Behind each drive wheel of a sweeping robot stands a flat steel wall, and dirt must not pass between it and the removable plastic side panel. Taking the frame plate's outer face and the sill's top as zero, the wall is 42 mm wide and 205 mm high, with the deck's top at 208 mm; the panel's inner face stands 57 mm out up to a height of 145 mm, then steps in at 45 degrees to 52 mm and runs on upward. The panel is taken off for service and must go back without force, the air is dusty and dry, and 400 are needed a year.

The gap is 15 mm at the bottom and 10 mm higher up, and it has to close again each time the panel returns. Soft foam, 6 mm thick and die-cut, does that without any fastening on the panel. It is bonded over the whole rear face of the steel wall, so the free edge is carried by a wide glued area.

I let the outline stand about 2 mm past the panel's inner face, at 59 mm below and 54 mm above the step. That squeeze takes up the scatter of a formed shell, yet pushes back only lightly. The edge follows the 45 degree step, since a straight edge would either leave a hole or buckle. At the top it runs up to 208 mm, level with the deck, so it covers the joint there too. Turned over, the same outline serves the other side; its self-adhesive backing must then be on the opposite face, so 200 a year are backed on one face and 200 on the other.

The part in CadQuery (millimetres):

```python
"""Splash seal. As x and z, from the robot's middle and the floor; the brief's zero lies at x = 244, z = 82."""

import cadquery as cq

WALL = 3
HALF = 304
SKIRT = 76
SCALLOP_START = 50
SCALLOP_DEPTH = 15
SCALLOP_LOW = (214, 250)
EAR_Y = 288
PLATE = 4
SHEET = 2
FRAME_X = 240
DECK_Z = 290
SPLASH_Y = 130
SEAL_PRESS = 2
SILL_T = 6
FOAM = 6
OUTER_X = FRAME_X + PLATE
SILL_Z = SKIRT + SILL_T


def panel_face(y):
    """The side panel's inner face in the scallop."""
    return HALF - WALL - (y - SCALLOP_START) * SCALLOP_DEPTH / (EAR_Y - SCALLOP_START)


y, out = SPLASH_Y + SHEET, HALF - WALL + SEAL_PRESS
hollow = panel_face(y) + SEAL_PRESS
step = SCALLOP_LOW[0] + (SCALLOP_LOW[1] - SCALLOP_LOW[0]) * (y - SCALLOP_START + 30) / (EAR_Y - SCALLOP_START + 50)
foam = (
    cq.Workplane("XY")
    .polyline([(OUTER_X, SILL_Z), (out, SILL_Z), (out, step), (hollow, step + out - hollow), (hollow, DECK_Z), (OUTER_X, DECK_Z)])
    .close()
    .extrude(FOAM)
)

result = foam
```
